Inside a fire nozzle a small worm turns a lead screw at 20:1, and this is the wheel between them. Datum: the point on the screw's axis level with the worm's.

The worm is stainless, module 1, single start, right-handed, with a pitch diameter of 11.93 and an outside of 13.93 mm; its axis crosses 16 mm away. The screw's tail is Ø7.96 and may be cross-drilled. In front, at +3.5 mm, the wheel meets the screw's Ø17.6 collar. Behind, at -10.2 mm, is the turning washer of a thrust bearing, 8 × 15.8 mm, which needs 0.15 mm of end play. The chamber is Ø27 and packed with grease. From -8 mm back its cover fills it, all but a Ø16 recess that holds the bearing and must take the wheel's rear end too.

At the motor's current limit the wheel passes 1.76 N·m to the screw, and the screw's thrust, up to 1,860 N, goes through it to the bearing. It runs at 100 rpm for seconds at a time. 300 a year.

Worm teeth slide all the time, and against a stainless worm that asks for bronze; I take phosphor bronze. The centres leave a pitch diameter of 20.07 mm: 20 teeth of module 1 at the worm's lead angle of 4.8°.

The rim is 7 mm wide and Ø23.4, well clear of the chamber, and its throat is hollowed round the worm. So the teeth bear along a line instead of at a point. The blank is turned and reamed, then hobbed with a cutter of the worm's own shape.

A Ø14 hub runs back to -10.05 mm, which leaves the 0.15 mm of play at the bearing. It carries the thrust as a plain column: 1,860 N over the 86 mm² left at the pin's hole is 22 MPa. A 3 mm cross pin through hub and tail takes the torque. 1.76 N·m across 8 mm is 220 N on each side of the pin, or 31 MPa.

The model, in build123d:

```python
"""Pattern wheel."""

import math
from collections import namedtuple
from build123d import *

BACKLASH = 0.2
FINE_MODULE, FINE_TEETH, FINE_CENTRES, FINE_HELIX, FINE_W, FINE_RIM_D = 1, 20, 16, 4.8, 7, 23.4
FINE_Z = 31
END_PLAY = 0.3
SCREW_TAIL_D = 8
TAIL_THRUST_H = 5
TAIL_THRUST_Z = 15.8
FINE_TRANSVERSE = FINE_MODULE / math.cos(math.radians(FINE_HELIX))
FINE_GEAR_D = FINE_TEETH * FINE_TRANSVERSE + 2 * FINE_MODULE
FINE_WORM_D = 2 * FINE_CENTRES - FINE_TEETH * FINE_TRANSVERSE
Wheel = namedtuple("Wheel", "module teeth helix width backlash throat_d rim_d hob_r")  # each wheel's hob is a copy of its worm
FINE_WHEEL = Wheel(FINE_MODULE, FINE_TEETH, FINE_HELIX, FINE_W, BACKLASH / 2, FINE_GEAR_D, FINE_RIM_D, FINE_WORM_D / 2 + 1.25 * FINE_MODULE)


def sin(degrees):
    return math.sin(math.radians(degrees))


def cos(degrees):
    return math.cos(math.radians(degrees))


def tan(degrees):
    return math.tan(math.radians(degrees))


def half_section(points, plane=Plane.XZ):
    """A closed outline through (radius, height); a third number is the radius of an arc to that point, positive clockwise."""
    with BuildSketch(plane) as outline:
        with BuildLine():
            for a, b in zip(points, [*points[1:], points[0]]):
                if len(b) > 2:
                    RadiusArc(a[:2], b[:2], b[2])
                elif a[:2] != b[:2]:
                    Line(a[:2], b[:2])
        make_face()
    return outline.sketch


def sagitta(radius, half):
    return radius - math.sqrt(radius ** 2 - half ** 2)


def half_chord(radius, rise):
    return math.sqrt(radius ** 2 - (radius - rise) ** 2)


def throated_rim(wheel):
    """The rim of a worm wheel from its lower face up, hollowed to wrap round the worm."""
    r, half = wheel.rim_d / 2, half_chord(wheel.hob_r, (wheel.rim_d - wheel.throat_d) / 2)
    return [(r, -wheel.width / 2), (r, -half), (r, half, wheel.hob_r), (r, wheel.width / 2)]


def gap_section(wheel, z, rise):
    """A tooth gap about +x, in the plane at z: an involute one, shifted outward by rise."""
    r = wheel.throat_d / 2 - wheel.module
    pressure, involute = math.atan(tan(20) / cos(wheel.helix)), lambda a: math.tan(a) - a
    at_pitch = (math.pi / 2 - 2 * rise / wheel.module * tan(20)) / wheel.teeth + wheel.backlash / 2 / r
    half = lambda rho: math.degrees(at_pitch - involute(pressure) + involute(math.acos(min(r * math.cos(pressure) / rho, 1))))
    flank = [(rho * cos(half(rho)), rho * sin(half(rho))) for rho in (r + rise + (0.6 * k - 1.25) * wheel.module for k in range(5))]
    with BuildSketch(Location((0, 0, z), math.degrees(z * tan(wheel.helix) / r))) as gap:
        with BuildLine():
            for side in (1, -1):
                Spline(*[(x, side * y) for x, y in flank])
            for x, y in (flank[0], flank[-1]):
                Line((x, y), (x, -y))
        make_face()
    return gap.sketch


def tooth_gaps(wheel):
    """The gaps of a right-handed worm wheel about z: they rise with its throat, then run straight out. In the middle plane a tooth stands on +x."""
    most = (wheel.rim_d - wheel.throat_d) / 2
    half = half_chord(wheel.hob_r, most)
    throat = [gap_section(wheel, k * half / 2, sagitta(wheel.hob_r, k * half / 2)) for k in range(-2, 3)]
    with BuildPart() as gap:
        loft(throat)
        for side, last in ((-1, throat[0]), (1, throat[-1])):
            loft([last, gap_section(wheel, side * (wheel.width / 2 + 0.5), most)])
    return [Rot(0, 0, (k + 0.5) * 360 / wheel.teeth) * gap.part for k in range(wheel.teeth)]


WHEEL_HUB_D, WHEEL_HUB_Z, WHEEL_PIN_D = 14, TAIL_THRUST_Z + TAIL_THRUST_H + END_PLAY / 2 - FINE_Z, 3
WHEEL_PIN_Z = (WHEEL_HUB_Z - FINE_W / 2) / 2

with BuildPart() as wheel:
    revolve(half_section([(SCREW_TAIL_D / 2, WHEEL_HUB_Z), (WHEEL_HUB_D / 2, WHEEL_HUB_Z), (WHEEL_HUB_D / 2, -FINE_W / 2), *throated_rim(FINE_WHEEL), (SCREW_TAIL_D / 2, FINE_W / 2)]), Axis.Z)
    add(tooth_gaps(FINE_WHEEL), mode=Mode.SUBTRACT)
    with Locations((0, 0, WHEEL_PIN_Z)):
        Cylinder(WHEEL_PIN_D / 2, 2 * WHEEL_HUB_D, rotation=(0, 90, 0), mode=Mode.SUBTRACT)

result = wheel.part
```
